- Fixed lower half of a foot switch on a vehicle floor; wet shoes; 20,000 a year.
- Datum: floor, centre of outline; x right, y rear, z up, mm.
- A 1.5 mm sole lies underneath, with 8 mm holes around the heads of the switch's screws.
- Treadle: 86 × 91 outline, flanks narrowing 10° ahead of y -13, skirt 2.5 thick. It turns 4° on a 4 mm pin along x at y -35, z 10.5.
- Pressed, its skirt stops at z 4 and its eight 8 mm posts at z 17, bringing 300 N: (0, -7), (0, 13.5), (±28, -23), (±24, 13.5), (±16.5, 29).
- Released, the sills of two 11 mm windows in its rear skirt, at x ±16, stop at z 12.5.
- Return spring: 15 outside, 1.1 wire, standing at (0, 13.5), z 4.
- Switch: underside z 5; M3 screws from below at (-17, -27.9) and (5.2, -17.6).
- Cable: 4.6, along y at x 0, z 10.5; grommet for a 7 mm hole at the rear; clamp plate at y 31.5, z 12, with 2.9 tapping screws at x ±6.5.

The base must stop the treadle both ways, carry 300 N and hold everything inside, so one ABS injection moulding does it all.

A 2.5 mm floor forms the rim on which the skirt lands. Eight hollow pillars with 1.3 mm walls rise to z 17 under the treadle's posts; one alone would see 11 MPa at 300 N. The walls stand 0.6 mm inside the skirt at the flanks, and 3 mm at the ends, so the treadle can be shifted 2 mm to pass the hooks. Two hooks, 9 mm wide, reach about 1.8 mm over the window sills.

Four low ribs centre the spring. Raised seats lift the switch 1 mm off the floor, and pockets below take all but 0.6 mm of its screw heads. The cable's cradle leaves 3.8 mm under the clamp plate, which squeezes the jacket by 17 per cent. A slot in the front wall lets water out.

The mould parts at the top of the rim. Side cores form the hooks' undersides and the pin and cable holes.

CAD program (CadQuery, mm):

```python
"""Base."""

from math import radians, tan
import cadquery as cq

WIDTH, LENGTH, WALL, DRAFT = 86, 91, 2.5, 1.5
WAIST_Y, TAPER = -13, 10  # the flanks narrow ahead of the waist
CORNERS = (7, 30, 12)  # radii at front, waist and rear
SOLE_Z = 1.5
BASE_TOP = 16
RIM_Z = SOLE_Z + WALL
SIDE_GAP, END_GAP, ROOT_R = 0.6, 3, 0.4  # room between skirt and base, and the radius at the roots of walls
HINGE_Y, HINGE_Z, STROKE = -35, 10.5, 4
PIN_HOLE = 4.25
HOOK_X = (-16, 16)
HOOK_W = 9
HOOK_L = 6
HOOK_T = 3
HOOK_Y, HOOK_Z = LENGTH / 2 - 0.8, RIM_Z + 3
WEB = 1.5
WEB_Y = (-34, -23)
SPRING_Y = 13.5
SPRING_D = 15
SPRING_WIRE = 1.1
GUSSET_R, GUSSET_H = SPRING_D / 2 - SPRING_WIRE - 0.3, 4  # ribs that centre the spring's foot; they rise half of GUSSET_H
PILLAR_D, PILLAR_WALL, PILLAR_Z = 8, 1.3, 17  # pairs that meet as the rim lands, prop the tread and spare the switch
PILLAR_Y, SIDE_PILLARS = -7, ((28, WEB_Y[1]), (24, SPRING_Y), (16.5, 29))
PILLARS = [(0, PILLAR_Y), (0, SPRING_Y), *((side * x, y) for x, y in SIDE_PILLARS for side in (-1, 1))]
DRAIN_X, DRAIN_W = 28, 2  # slot near a corner of the base's front wall, behind the skirt
SWITCH_HOLES = ((-2, -13.1), (20.2, -2.8))
SWITCH_AT = cq.Vector(-15, -14.8, 5)
SCREW_HOLE = 3.4
SCREW_Z = SOLE_Z + 1.8
SINK_D = 6.2
SEAT_D = 9.6
CABLE_D = 4.6
CABLE_Z = 10.5
GROMMET_D = 7
GROMMET_Y = LENGTH / 2 - 6.85
CLAMP_Y = 31.5
CLAMP_Z = 12
CLAMP_X = 6.5
BOSS_D = 6
PILOT_D = 2.3
PILOT_L = 8.7


def under(z):
    """A sketch plane at height z that faces down, for what tapers downward."""
    return cq.Plane(origin=(0, 0, z), xDir=(-1, 0, 0), normal=(0, 0, -1))


def across(y):
    """A sketch plane across the cable at y, which faces the rear."""
    return cq.Plane(origin=(0, y, 0), xDir=(-1, 0, 0), normal=(0, 1, 0))


def flank_corners(side=0, end=0):
    """The corners (x, y, radius) of the pedal's right flank, set in by side, and by end at front and rear."""
    x, y = WIDTH / 2 - side, LENGTH / 2 - end
    nose = x - (y + WAIST_Y) * tan(radians(TAPER))
    return [(*at, radius - side) for at, radius in zip(((nose, -y), (x, WAIST_Y), (x, y)), CORNERS)]


def plan(side=0, end=0):
    """The pedal's outline, set in likewise."""
    corners = flank_corners(side, end)
    points = [(x, y) for x, y, _ in corners] + [(-x, y) for x, y, _ in corners[::-1]]
    outline = cq.Sketch().polygon([*points, points[0]])
    for _, y, radius in corners:
        level = cq.selectors.BoxSelector((-WIDTH, y - 0.1, -1), (WIDTH, y + 0.1, 1))
        outline = outline.vertices(level).fillet(radius).reset()
    return outline


def cones(points, z, bottom, top, height):
    """Upright cones that stand at height z, with the radii bottom and top."""
    cone = cq.Solid.makeCone(bottom, top, height)
    return cq.Workplane(origin=(0, 0, z)).pushPoints(points).eachpoint(cone, useLocalCoordinates=True)


screws = [(SWITCH_AT.x + x, SWITCH_AT.y + y) for x, y in SWITCH_HOLES]
bosses = [(x, CLAMP_Y) for x in (-CLAMP_X, CLAMP_X)]
height = PILLAR_Z - RIM_Z

part = cq.Workplane(under(RIM_Z)).placeSketch(plan()).extrude(WALL, taper=DRAFT)
part = part.faces("<Z").edges().fillet(1)

# Walls
part = part.union(
    cq.Workplane(origin=(0, 0, RIM_Z))
    .placeSketch(plan(WALL + SIDE_GAP, WALL + END_GAP))
    .extrude(BASE_TOP - RIM_Z, taper=DRAFT)
)
part = part.cut(
    cq.Workplane(under(BASE_TOP))
    .placeSketch(plan(2 * WALL + SIDE_GAP, 2 * WALL + END_GAP))
    .extrude(BASE_TOP - RIM_Z, taper=0.6)
)

# Seats of the switch, lower pillars, and cradle and bosses of the cable clamp
part = part.union(cones(screws, RIM_Z, SEAT_D / 2 + 0.4, SEAT_D / 2, SWITCH_AT.z - RIM_Z))
part = part.union(cones(PILLARS, RIM_Z, PILLAR_D / 2 + 0.2, PILLAR_D / 2, height))
part = part.cut(cones(PILLARS, RIM_Z, PILLAR_D / 2 - PILLAR_WALL - 0.2, PILLAR_D / 2 - PILLAR_WALL, height))
part = part.union(
    cq.Workplane(origin=(0, CLAMP_Y, RIM_Z)).rect(2 * CLAMP_X, WEB + 0.3).extrude(CABLE_Z - RIM_Z, taper=1)
)
part = part.union(cones(bosses, RIM_Z, BOSS_D / 2 + 0.15, BOSS_D / 2, CLAMP_Z - RIM_Z))
level_faces = part.faces("|Z").filter(lambda f: abs(f.Center().z - RIM_Z) < 0.01).vals()
rim, *floor = sorted(level_faces, key=lambda f: f.BoundingBox().xlen, reverse=True)
roots = [e for wire in rim.innerWires() for e in wire.Edges()] + [e for face in floor for e in face.Edges()]
part = part.newObject(roots).fillet(ROOT_R)

# Four ribs that centre the spring on its pillar
rib = GUSSET_R - PILLAR_D / 2 + 0.5
part = part.union(
    cq.Workplane(origin=(0, SPRING_Y, RIM_Z))
    .polarArray(GUSSET_R - rib / 2, 0, 360, 4)
    .rect(rib, WEB)
    .extrude(GUSSET_H / 2, taper=5)
)

# Hooks of the upper stop
part = part.union(
    cq.Workplane(origin=(0, HOOK_Y - HOOK_L / 2, HOOK_Z))
    .pushPoints([(x, 0) for x in HOOK_X])
    .box(HOOK_W, HOOK_L, HOOK_T, centered=(True, True, False))
    .rotate((0, HINGE_Y, HINGE_Z), (1, HINGE_Y, HINGE_Z), STROKE)
)

# Drain, and holes for screws, cable and pin
drain_top = (DRAIN_W + 0.5) / 2
drain_foot = drain_top - BASE_TOP * tan(radians(1))
part = part.cut(
    cq.Workplane(across(-LENGTH / 2))
    .polyline(
        [
            (DRAIN_X - drain_foot, RIM_Z),
            (DRAIN_X + drain_foot, RIM_Z),
            (DRAIN_X + drain_top, RIM_Z + BASE_TOP),
            (DRAIN_X - drain_top, RIM_Z + BASE_TOP),
        ]
    )
    .close()
    .extrude(3 * WALL + END_GAP)
)
part = part.cut(cq.Workplane(origin=(0, 0, SCREW_Z)).pushPoints(screws).circle(SCREW_HOLE / 2).extrude(WALL))
part = part.cut(cones(screws, 0, SINK_D / 2 + 0.1, SINK_D / 2, SCREW_Z))
part = part.cut(cones(bosses, CLAMP_Z - PILOT_L, PILOT_D / 2 - 0.08, PILOT_D / 2, PILOT_L))
for y, d in ((CLAMP_Y, CABLE_D), (GROMMET_Y, GROMMET_D)):
    part = part.cut(cq.Workplane(across(y)).center(0, CABLE_Z).circle(d / 2).extrude(WALL, both=True))
part = part.cut(
    cq.Workplane("YZ").center(HINGE_Y, HINGE_Z).circle(PIN_HOLE / 2).extrude(WIDTH / 2, both=True)
)

result = part
```
